The case of an arm's inspection head. Datum: tool axis, top face; x rearward, z up.

A gear actuator, 35 mm across and 37 long, sits on the axis. Its 22 mm output stands 3 mm above its case and must emerge at the top. Leave 6 mm below the actuator for cables. A separate floor, 2.5 mm thick, carries the actuator and closes the case, lying between its walls; it has 3.4 mm holes at x/y 36/−34, 36/30, −12/30 and 2/−34. A transmitter, 16 × 26 × 8 mm, lies on the floor at x 31.

The front face, at x −27, takes:
- two camera barrels with M16 studs, 7 mm long, and 3 mm ring nuts, at y/z 14/−22 (foot 42 mm across) and −26/−16 (28 mm);
- a probe with a 7 mm M5 stud at −33/−38, which bears 1 N at its tip, 94 mm out.

Dust, daylight, light knocks. Five a year.

It is a thin box with pillars, a collar and a boss inside. Powder printing in PA12 makes that in one piece, light at the arm's end, and the open underside lets the powder out. It is painted.

The outside is 71 × 80 × 48 mm, just enough for both barrels' feet on the front and for the actuator with its cable space. Walls are 2.5 mm, so the actuator's output stands 0.5 mm proud through a 23 mm opening. A collar bored 35.3 mm steadies the actuator's upper end.

The barrels get plain 16.3 mm holes, since their nuts clamp the wall. The wall alone would hold only about three turns of the probe's M5 thread, so a boss behind it gives 9.5 mm of depth for a heat-set insert. The boss starts 1.5 mm inside the front and side faces, which keeps its square corner 0.46 mm within the case's rounded front corner. From 1 mm inside, it would come 0.24 mm through, in a ridge 13 mm high. Four 8 mm pillars take tapping screws from the floor. A shallow groove runs round the case near the front.

The part in OpenSCAD (millimetres):

```openscad
// Tool box. Origin on the tool axis, in the box's top.

$fn = 96;
eps = 0.01;

ACTUATOR_D = 35;
ACTUATOR_OUT_D = 22;
BOX_X = [-27, 44];
BOX_Y = [-42, 38];
BOX_H = 48;
BOX_WALL = 2.5;
BOX_R = 4;
BOX_SEAM = [4.5, 0.8, 0.5];  // the seam: from the front, width and depth
BOX_SCREWS = [[36, -34], [36, 30], [-12, 30], [2, -34]];
ZOOM_AT = [14, -22];
SPOT_AT = [-26, -16];
PROBE_AT = [-33, -38];
PROBE_BOSS = [9.5, 13];  // length from the front face, and width
INSERT_M5 = [6, 9];
TAPPING_PILOT = 2.3;

BOX_MID = [(BOX_X[0] + BOX_X[1]) / 2, (BOX_Y[0] + BOX_Y[1]) / 2];
BOX_SIZE = [BOX_X[1] - BOX_X[0], BOX_Y[1] - BOX_Y[0]];

module rounded_rectangle(size, r) {
    offset(r = r) square([size[0] - 2 * r, size[1] - 2 * r], center = true);
}

module box_plan(inset) {
    translate(BOX_MID)
        rounded_rectangle([BOX_SIZE[0] - 2 * inset, BOX_SIZE[1] - 2 * inset], max(BOX_R - inset, 1));
}

// Block with rounded corners and a rounded top edge
module box_body() {
    r = BOX_R - 1;
    hull()
        for (x = [BOX_X[0] + BOX_R, BOX_X[1] - BOX_R], y = [BOX_Y[0] + BOX_R, BOX_Y[1] - BOX_R])
            translate([x, y, 0])
                rotate_extrude()
                    polygon(concat(
                        [[0, -BOX_H], [BOX_R, -BOX_H]],
                        [for (a = [0:3.75:90]) [BOX_R - r + r * cos(a), -r + r * sin(a)]],
                        [[0, 0]]
                    ));
}

// Seam of the front cover, which is printed with the box
module seam() {
    translate([BOX_X[0] + BOX_SEAM[0], BOX_MID[1], -BOX_H])
        rotate([90, 0, 90])
            linear_extrude(BOX_SEAM[1])
                difference() {
                    square([BOX_SIZE[1] + 2, 2 * BOX_H + 2], center = true);
                    rounded_rectangle([BOX_SIZE[1] - 2 * BOX_SEAM[2], 2 * (BOX_H - BOX_SEAM[2])],
                                      BOX_R - 1 - BOX_SEAM[2]);
                }
}

// Hole through the front, at [y, z]
module front_hole(at, d, depth) {
    translate([BOX_X[0] - eps, at[0], at[1]])
        rotate([0, 90, 0])
            cylinder(d = d, h = depth + 2 * eps);
}

difference() {
    union() {
        difference() {
            box_body();
            seam();
            translate([0, 0, -BOX_H - eps])
                linear_extrude(BOX_H - BOX_WALL + eps)
                    box_plan(BOX_WALL);
        }

        for (p = BOX_SCREWS)
            translate([p[0], p[1], BOX_WALL - BOX_H])
                cylinder(r = 4, h = BOX_H - BOX_WALL - 1);

        // collar for the actuator
        translate([0, 0, -7])
            cylinder(r = ACTUATOR_D / 2 + 2, h = 6);

        // from 1.5 inside both faces, within the rounded corner
        translate([BOX_X[0] + 1.5, PROBE_AT[0] - PROBE_BOSS[1] / 2 - 1, PROBE_AT[1] - PROBE_BOSS[1] / 2])
            cube([PROBE_BOSS[0] - 1.5, PROBE_BOSS[1] + 1, PROBE_BOSS[1]]);
    }

    // actuator
    translate([0, 0, -7 - eps])
        cylinder(d = ACTUATOR_D + 0.3, h = 7 - BOX_WALL + eps);
    translate([0, 0, -BOX_WALL - eps])
        cylinder(d = ACTUATOR_OUT_D + 1, h = BOX_WALL + 2 * eps);

    for (p = BOX_SCREWS)
        translate([p[0], p[1], BOX_WALL - BOX_H - eps])
            cylinder(d = TAPPING_PILOT, h = 9 + eps);

    for (p = [ZOOM_AT, SPOT_AT])
        front_hole(p, 16.3, BOX_WALL);
    front_hole(PROBE_AT, INSERT_M5[0], PROBE_BOSS[0]);
}
```
